A toy robot rolls on two wheels and a tail ball. The ball turns in a plastic seat that drops into a cup from above; this part keeps the seat down. We also want at least 11 g here, 66 mm behind the axle, to hold the tail on the floor.

Datum: centre of the seat's flat top, z up, x across the toy.
- The seat's flat is about 7 mm across.
- Two screw bosses, 4.2 mm wide, stand at x ±12 and end at z 2.6. They take 2 mm screws with 3.8 mm heads.
- Free room: 35 mm in x, 15 mm in y, up to z 10.

If the toy is pressed down on its tail, the seat pushes up with at most 20 N. Dry indoor use. Quantity: 200,000 a year.

Holding the seat takes little strength; the weight decides the material. In ABS this block would weigh about 2 g. Die-cast zinc gives 1,960 mm³ × 6.7 g/cm³ = 13 g in the same room, with no separate ballast to fit, and the volume carries the die.

The cap is a plain block, 33 × 14 × 4.6 mm, with 3 mm corners and 1° of draft. Its flat underside lies on the seat. Two pockets, 4.6 mm wide and 2.6 mm deep, drop over the bosses and place the cap before the screws go in. Above each pocket 1.6 mm of metal takes the screw's head, which sits in a shallow recess. At 20 N each screw holds only 10 N.

The model, in build123d:

```python
"""Ball cap. Holds the ball's seat in its cup. Being of zinc, it also weights the tail."""

import math
from build123d import *

THIN = 1.6  # metal under each screw's head
DRAFT = 1.0
RIB_DRAFT = 0.6
PLAY = 0.2  # a side, between each pocket and its boss
BIG, SMALL = 2.6, 2.0  # thread-forming screws
BOSS = {BIG: 5.4, SMALL: 4.2}
WELL = {BIG: 5.4, SMALL: 4.3}
BALL_CAP = (33.0, 14.0, 4.6)
BALL_CAP_SCREW_X = 12.0
BALL_CAP_SEAT = 2.6  # the bosses reach so far into it


def tan(degrees):
    return math.tan(math.radians(degrees))


def level(z):
    return Plane.XY.offset(z)


def rect(u0, u1, v0, v1, r=0.0):
    (u0, u1), (v0, v1) = sorted((u0, u1)), sorted((v0, v1))
    return [(u0, v0, r), (u1, v0, r), (u1, v1, r), (u0, v1, r)]


def outline(corners, grow=0.0):
    """Lines and arcs round the corners, moved outward by grow."""
    points, bends = [Vector(u, v) for u, v, _ in corners], []
    hand = math.copysign(1, sum(a.cross(b).Z for a, b in zip(points, points[1:] + points[:1])))
    for k, p in enumerate(points):
        a, b = (p - points[k - 1]).normalized(), (points[(k + 1) % len(points)] - p).normalized()
        turn = math.atan2(a.cross(b).Z, a.dot(b))
        q = p + Vector(a.Y + b.Y, -a.X - b.X) * (hand * grow / (1 + a.dot(b)))
        r = corners[k][2] and max(corners[k][2] + grow * math.copysign(1, turn * hand), 0.25)
        run = r * math.tan(abs(turn) / 2)
        bends.append((q - a * run, q + (b - a).normalized() * (r / math.cos(turn / 2) - r), q + b * run) if r else (q,))
    edges = []
    for bend, following in zip(bends, bends[1:] + bends[:1]):
        if len(bend) == 3:
            edges.append(Edge.make_three_point_arc(*bend))
        if (following[0] - bend[-1]).length > 1e-6:
            edges.append(Edge.make_line(bend[-1], following[0]))
    return edges


def prism(plane, corners, length, draft=0.0, grow=0.0):
    """The outline drawn along the plane's normal; it spreads by the draft, or narrows by a negative one."""
    near = plane * Wire(outline(corners, grow))
    if not draft:
        return Solid.extrude(Face(near), plane.z_dir * length)
    return Solid.make_loft([near, plane.offset(length) * Wire(outline(corners, grow + abs(length) * tan(draft)))], ruled=True)


def turned(at, way, points):
    """A round feature from (radius, distance) points, about the line from at along way."""
    section = Face(Wire.make_polygon([(r, 0, h) for r, h in points]))
    return Plane(at, z_dir=way) * Solid.revolve(section, 360, Axis.Z)


def rod(at, way, length, d, draft=0.0):
    return turned(at, way, [(0, 0), (d / 2, 0), (d / 2 + length * tan(draft), length), (0, length)])


def well_bore(at, way, length, screw):
    r, clear = WELL[screw] / 2, screw / 2 + 0.15
    return turned(at, way, [(0, -0.1), (clear, -0.1), (clear, THIN), (r, THIN), (r + (length - THIN) * tan(RIB_DRAFT), length), (0, length)])


UP = (0, 0, 1)
DOWN = (0, 0, -1)

wide, deep, high = BALL_CAP
with BuildPart() as cap:
    add(prism(level(0), rect(-wide / 2, wide / 2, -deep / 2, deep / 2, 3), high, -DRAFT))
    for x in (BALL_CAP_SCREW_X, -BALL_CAP_SCREW_X):
        add([rod((x, 0, BALL_CAP_SEAT), DOWN, high, BOSS[SMALL] + 2 * PLAY, DRAFT), well_bore((x, 0, BALL_CAP_SEAT), UP, high, SMALL)], mode=Mode.SUBTRACT)

result = cap.part
```
